A stool's backrest stands on a bent flat bar, 38.1 × 12.7 mm. We want it enclosed in a smooth cover of two halves that meet on the bar's mid-plane; this is the front half.

From the foot, the bar's centre line turns up through 119 degrees at 55 mm radius, runs 48.5 mm straight, turns back 38 degrees at 100 mm, and continues as a straight post. Cover it from 50 degrees into the first bend to 97 mm up the post. The rear half is 84 mm wide. Its six 2.9 mm screws come horizontally from behind, 30 mm either side of the middle, where each bend stands upright and 88 mm up the post.

The back pad hinges 135 mm up the post. Its board lies 19.7 mm in front of the bar, and its foot swings forward by 12 degrees. The post enters the pad from behind through a 90 mm wide opening. A trim on the pad closes the foot of this opening; its skirt, 83 mm below the hinge, reaches 15.5 mm back from the board. Fingers must be kept out of that space from below. Wiped daily; 20,000 a year.

The half is a shallow trough, 84 mm wide and 10 mm deep, that follows the bar's S. It is injection moulded in PP with 2.5 mm walls and 1.5 degrees of draft on its sides.

Four thin ribs, 1.1 mm at their tips, run along the inside: two bear on the bar's face and two stand beside its edges. They locate the sleeve without thick plastic that would sink. Along both seams a tongue of about 1 mm reaches 1.5 mm into the rear half, so no straight gap leads through the joint.

Six bosses take the screws. All are parallel and have blind holes about 8 mm deep, so plain core pins form them and no screw shows in front.

Against fingers, a U-shaped fence stands out from the post. It is 81 mm wide, so it enters the pad's opening, and 35 mm high, and it ends 4.5 mm short of the pad's board at rest. Its lower edge lies 80 mm below the hinge, so at full tilt the gap grows by 80 × sin 12° = 16.6 mm, to 21 mm. The fence alone would then let a finger in; the trim's skirt, just below it, fills 15.5 mm of that and leaves about 6 mm, or 7 mm on the slant.

That shuts the opening, but a finger is not yet safe just below the fence. The sleeve's face stands 10 − 12.7 / 2 = 3.65 mm in front of the bar, so at rest the skirt ends only 19.75 − 3.65 − 15.5 = 0.6 mm from it. At full tilt this gap is 83 × sin 12° = 17.3 mm wider, about 18 mm, and a fingertip held up against the fence is nipped when the pad swings back. The trim's skirt must therefore be made of soft rubber that gives way to a finger; a trial must show that a finger still can't push it up past the fence.

The part in FreeCAD (millimetres):

```python
"""Front sleeve."""

from math import cos, radians, sin, tan
import FreeCAD as App
import Part
from FreeCAD import Vector

BAR_W = 38.1
BAR_T = 12.7
BAR_RUNS, BAR_TURNS, BAR_RADII = (177, 48.5, 216.5), (119, -38), (55, 100)  # foot, slope and post, and the bends between them
SLEEVE_W, SLEEVE_T, SLEEVE_R, SLEEVE_RIB, SLEEVE_DRAFT = 84, 20, 5, 1.4, 1.5
SLEEVE_START, SLEEVE_POST = 50, 97  # degrees into the first bend; how far up the post the front half ends
SLEEVE_SCREW_X, SLEEVE_SCREW_POST, SLEEVE_LAP = 30, 88, 1.5
SLEEVE_PILOT_D, SLEEVE_PILOT_L, CORE_PIN_TAPER = 2.4, 9, 0.2  # cored holes, drafted by so much on the diameter
GUARD_POST, GUARD_W, GUARD_L, GUARD_R, GUARD_GAP = 58.5, 81, 35, 6, 4.5  # a finger guard on the front half, behind the pad
KNUCKLE_D = 12.7
HINGE_HEIGHT = 13.4
WALL = 2.5

BAR_GAP = HINGE_HEIGHT + KNUCKLE_D / 2  # from the back board to the bar, at rest
SLOPE_ANGLE = BAR_TURNS[0]
POST_ANGLE = sum(BAR_TURNS)


def along(angle, length=1):
    """A vector in the YZ plane, at an angle from Y."""
    return Vector(0, length * cos(radians(angle)), length * sin(radians(angle)))


def on_first_bend(angle):
    """The point of the bar's centre line where the first bend heads at this angle."""
    return Vector(0, BAR_RUNS[0], BAR_RADII[0]) + along(angle - 90, BAR_RADII[0])


def on_second_bend(angle):
    """The point of the bar's centre line where the second bend heads at this angle."""
    start = on_first_bend(SLOPE_ANGLE) + along(SLOPE_ANGLE, BAR_RUNS[1])
    return start + along(SLOPE_ANGLE - 90, BAR_RADII[1]) + along(angle + 90, BAR_RADII[1])


def on_post(distance):
    """The point of the bar's centre line so far up the post."""
    return on_second_bend(POST_ANGLE) + along(POST_ANGLE, distance)


def sleeve_path():
    """The stretch of the bar's centre line that the front half covers."""
    return Part.Wire([
        Part.Arc(
            on_first_bend(SLEEVE_START), on_first_bend((SLEEVE_START + SLOPE_ANGLE) / 2), on_first_bend(SLOPE_ANGLE)
        ).toShape(),
        Part.LineSegment(on_first_bend(SLOPE_ANGLE), on_second_bend(SLOPE_ANGLE)).toShape(),
        Part.Arc(
            on_second_bend(SLOPE_ANGLE), on_second_bend((SLOPE_ANGLE + POST_ANGLE) / 2), on_second_bend(POST_ANGLE)
        ).toShape(),
        Part.LineSegment(on_second_bend(POST_ANGLE), on_post(SLEEVE_POST)).toShape(),
    ])


def rounded_polygon(points, radii):
    """A closed wire with a radius at each corner, 0 for a sharp one."""
    corners = []
    for i, (p, r) in enumerate(zip(points, radii)):
        if not r:
            corners.append([p])
            continue
        a = (points[i - 1] - p).normalize()
        b = (points[(i + 1) % len(points)] - p).normalize()
        half = a.getAngle(b) / 2
        middle = p + (a + b).normalize() * (r / sin(half) - r)
        corners.append([p + a * (r / tan(half)), middle, p + b * (r / tan(half))])
    edges = []
    for corner, following in zip(corners, corners[1:] + corners[:1]):
        if len(corner) == 3:
            edges.append(Part.Arc(*corner).toShape())
        edges.append(Part.LineSegment(corner[-1], following[0]).toShape())
    return Part.Wire(edges)


def along_sleeve(corners, radius=0):
    """A section (x, depth from the seam) run along the half, its deepest corners rounded."""
    start = on_first_bend(SLEEVE_START)
    deepest = max(depth for x, depth in corners)
    section = rounded_polygon(
        [start + Vector(x, 0, 0) + along(SLEEVE_START + 90, depth) for x, depth in corners],
        [radius if depth == deepest else 0 for x, depth in corners],
    )
    return sleeve_path().makePipeShell([section], True, False)


def sleeve_body(inset):
    w, h = SLEEVE_W / 2 - inset, SLEEVE_T / 2 - inset
    top, r = w - h * tan(radians(SLEEVE_DRAFT)), SLEEVE_R - inset
    return along_sleeve([(-w, 0), (w, 0), (top, h), (-top, h)], r)


def guard_outline(inset, origin):
    w, inside = GUARD_W / 2 - inset, GUARD_W / 2 - WALL + inset
    side = [(w, inset), (w, GUARD_L - inset), (inside, GUARD_L - inset), (inside, WALL - inset)]
    corners = side + [(-x, z) for x, z in side[::-1]]
    radii = [GUARD_R - inset, 0, 0, GUARD_R - WALL + inset]
    return rounded_polygon([origin + Vector(x, 0, z) for x, z in corners], radii + radii[::-1])


def finger_guard():
    """A low fence that reaches into the pad's opening, and with the skirt of the pad's trim keeps fingers out as the pad tilts."""
    foot = on_post(GUARD_POST)
    height = BAR_GAP + BAR_T / 2
    base = guard_outline(0, foot - Vector(0, 1, 0))
    tip = guard_outline(height * tan(radians(1)), foot - Vector(0, 1 + height, 0))
    guard = Part.makeLoft([base, tip], True, True)
    beyond = Part.makeBox(
        2 * GUARD_W, 4 * GUARD_L, 2 * BAR_GAP,
        Vector(-GUARD_W, -2 * GUARD_L, BAR_T / 2 + BAR_GAP - GUARD_GAP),
    )
    beyond = beyond.rotated(Vector(0, 0, 0), Vector(1, 0, 0), POST_ANGLE).translated(foot)
    return guard.cut(beyond)


def sleeve_screws():
    """On the seam: where both bends stand upright, and on the post."""
    stations = (on_first_bend(90), on_second_bend(90), on_post(SLEEVE_SCREW_POST))
    return [p + Vector(x, 0, 0) for p in stations for x in (-SLEEVE_SCREW_X, SLEEVE_SCREW_X)]


def screw_cones(r1, r2, length):
    """A cone at each screw, from 1 behind the seam towards the front."""
    return Part.makeCompound([
        Part.makeCone(r1, r2, length, p + Vector(0, 1, 0), Vector(0, -1, 0)) for p in sleeve_screws()
    ])


inside, foot, lap = SLEEVE_T / 2 - WALL + 0.5, SLEEVE_RIB / 2, (SLEEVE_W - WALL) / 2

sleeve = sleeve_body(0).fuse(finger_guard()).cut(sleeve_body(WALL))

for way in (1, -1):  # ribs that bear on the bar's face and stand just clear of its edges
    for x, low in ((way * BAR_W / 4, BAR_T / 2), (way * (BAR_W / 2 + foot + 0.5), 1)):
        sleeve = sleeve.fuse(along_sleeve([
            (x - foot + 0.15, low), (x + foot - 0.15, low), (x + foot + 0.1, inside), (x - foot - 0.1, inside)
        ]))
    # along the seam, a tongue on the front half lies in a rebate of the rear half
    sleeve = sleeve.fuse(along_sleeve([
        (way * (lap - x), z) for x, z in ((0.05, 0.2), (0.15, -SLEEVE_LAP), (1.1, -SLEEVE_LAP), (1.2, 0.2))
    ]))

# screw bosses
sleeve = sleeve.fuse(screw_cones(3.1, 3.5, SLEEVE_T / 2 + 2).common(sleeve_body(WALL / 2)))
sleeve = sleeve.cut(screw_cones(SLEEVE_PILOT_D / 2, (SLEEVE_PILOT_D - CORE_PIN_TAPER) / 2, SLEEVE_PILOT_L))

result = sleeve.removeSplitter()
Part.show(result)
```
